The pin is the axle of a planet wheel, and needles roll directly on it.

Take the bottom of the blind hole in the carrier's front cheek as datum. That hole is 17.97 mm across and 8 mm deep. A 24 mm gap follows, then a 6 mm rear cheek with an equal hole, whose outer face lies 38 mm from the datum. Nothing may stand out of that face. In the gap sits a needle cage for an 18 mm raceway, 20 mm long, with a washer at each end.

The pin goes in from the rear, through cheek, washers and needles, and must stay put without play. At peak the wheel pushes it sideways with 6.5 kN. The carrier is vented and runs in oil. With four pins to a gearbox, we need 6,000 a year.

As the needles' inner raceway, the pin needs a hard, round and smooth surface over its length. It is 100Cr6, turned, hardened through and ground centreless to 18 mm, one plain diameter from seat to seat.

That diameter is 0.03 mm over the holes, so the press fit alone holds the pin. At 38 mm it stops on the hole's floor and ends flush with the rear cheek.

The leading end tapers from 16.8 to 18 mm over 2 mm, to find washers, needles and the second hole without scraping them. The rear edge has a 0.5 mm chamfer.

The pin is solid. Even with all the load at mid-span between the cheeks' middles, bending is 6,490 x 31 / 4 / 573 = 88 MPa, low for this steel.

The model, in CadQuery:

```python
"""Output planet pin."""

import cadquery as cq

BREAK = 0.5
OUTPUT_NEEDLE_BORE = 18  # DIN 5405 needle cage K18x24x20: 26 kN static, against 6.5 kN at peak force
PIN_SEAT = 8
PIN_LEAD_D = 1.2
PIN_LEAD_L = 2
OUTPUT_FACE = 24
OUTPUT_BACK_CHEEK = 6

d = OUTPUT_NEEDLE_BORE
length = PIN_SEAT + OUTPUT_FACE + OUTPUT_BACK_CHEEK

pin = (
    cq.Workplane("XZ")
    .polyline([
        (0, 0),
        ((d - PIN_LEAD_D) / 2, 0),
        (d / 2, PIN_LEAD_L),
        (d / 2, length - BREAK),
        (d / 2 - BREAK, length),
        (0, length),
    ])
    .close()
    .revolve(360, (0, 0, 0), (0, 1, 0))
)

result = pin
```
